An LC fibre-optic plug has a ceramic ferrule that must float on a spring. This part carries it. Positions are in mm behind the plug's nose face.

- Ferrule: 1.249 in diameter, 6.5 long, rear end at 4.7. It must stay square and firm.
- Housing: a 45° conical seat, opening from a 2.05 hole at 3.8. Behind it is a hexagon pocket, 2.62 across flats, to 5.7. At rest the part is centred there; it may turn about 5° at most.
- Spring: 2.8 outside, 2.0 inside, pushing forward at 6.0 with 4 to 8 N.
- Rear body: a flat stop at 11.1, with a 1.6 hole. Travel before the stop must be at least 1; the spring closes after 1.9.
- Fibre: 0.9 over its buffer, glued in.
- A PTFE tube, 1.3 outside and 1.1 inside, leads the fibre in and must keep glue off the spring.

Yearly need: 800,000.

The ferrule has to stay true to the cone that centres it, so one punch forms cone and socket together. The holder is cold formed from C260 brass, which is ductile enough, and then drilled and reamed.

The socket is 1.23 in diameter, 0.019 tight on the ferrule, and 1.55 deep to a shoulder that sets the tip's position. Behind it a 1.0 bore, 3.6 long, takes the buffer and its glue.

The flange is a hexagon 2.5 across flats, 0.06 clear a side in the pocket. That limits turning to about 5° and still lets it slide. Its front is the 45° cone, and its flat back at 6.0 carries the spring.

The tail is 1.85 in diameter, so it guides the spring with 0.075 mm clearance a side. It ends at 9.8 and meets the stop after 1.3 mm, before the coils close. Its end has a 1.25 seat, 1.5 deep with a flared mouth, into which the PTFE tube is pushed tight.

The model, in FreeCAD:

```python
"""Ferrule holder."""

import math

import FreeCAD as App
import Part
from FreeCAD import Vector

FRAME = 4.47
CATCH = 8.6
TIP_TO_CATCH = 10.4
FERRULE_L = 6.5
FERRULE_FREE = 4.95
TIP_X = CATCH - TIP_TO_CATCH
FERRULE_END = TIP_X + FERRULE_L
HOLDER_X = TIP_X + FERRULE_FREE
CONE_X, FLANGE_END, TAIL_D = 3.7, 6, 1.85
HEX = 2.5
SOCKET_D, SOCKET_LEAD, GLUE_BORE = 1.23, 0.06, 1  # the ferrule is pressed home in the socket; the buffer is potted in the bore behind it
TUBE_SEAT_D, TUBE_SEAT_L, TUBE_MOUTH, TUBE_LEAD = 1.25, 1.5, 1.45, 0.3
SPRING_L = 5.1
STROKE = 1.3
SPIGOT_X = FLANGE_END + SPRING_L
TAIL_END = SPIGOT_X - STROKE
TUBE_X = TAIL_END - TUBE_SEAT_L


def ring(corners):
    """Half section about the fibre's axis, from (x, diameter) corners."""
    points = [Vector(x, d / 2, 0) for x, d in corners]
    return Part.Face(Part.makePolygon(points + points[:1]))


def cone(d):
    """The corner (x, d) on the holder's 45 degree cone, and on its seat."""
    return CONE_X + (d - TAIL_D) / 2, d


def ferrule_socket(d):
    """Corners of the ferrule's socket in the holder's nose, from its shoulder to its mouth, at the diameter d."""
    return [(FERRULE_END, 0), (FERRULE_END, d), (HOLDER_X + SOCKET_LEAD, d), (HOLDER_X, SOCKET_D + 2 * SOCKET_LEAD)]


def tube_seat():
    """Corners of the guide tube's seat in the holder's tail, from its mouth to its floor."""
    return [(TAIL_END, TUBE_MOUTH), (TAIL_END - TUBE_LEAD, TUBE_SEAT_D), (TUBE_X, TUBE_SEAT_D), (TUBE_X, 0)]


outside = [(HOLDER_X, TAIL_D), cone(TAIL_D), cone(FRAME), (FLANGE_END, FRAME), (FLANGE_END, TAIL_D), (TAIL_END, TAIL_D)]
turned = ring(ferrule_socket(SOCKET_D) + outside + tube_seat()).revolve(Vector(0, 0, 0), Vector(1, 0, 0), 360)

length = TAIL_END - HOLDER_X
corner_r = HEX / 2 / math.cos(math.pi / 6)
corners = [
    Vector(HOLDER_X, corner_r * math.cos(i * math.pi / 3), corner_r * math.sin(i * math.pi / 3))
    for i in range(6)
]
hexagon = Part.Face(Part.makePolygon(corners + corners[:1])).extrude(Vector(length, 0, 0))
bore = Part.makeCylinder(GLUE_BORE / 2, length, Vector(HOLDER_X, 0, 0), Vector(1, 0, 0))

holder = hexagon.cut(bore).common(turned)

result = holder
Part.show(result)
```
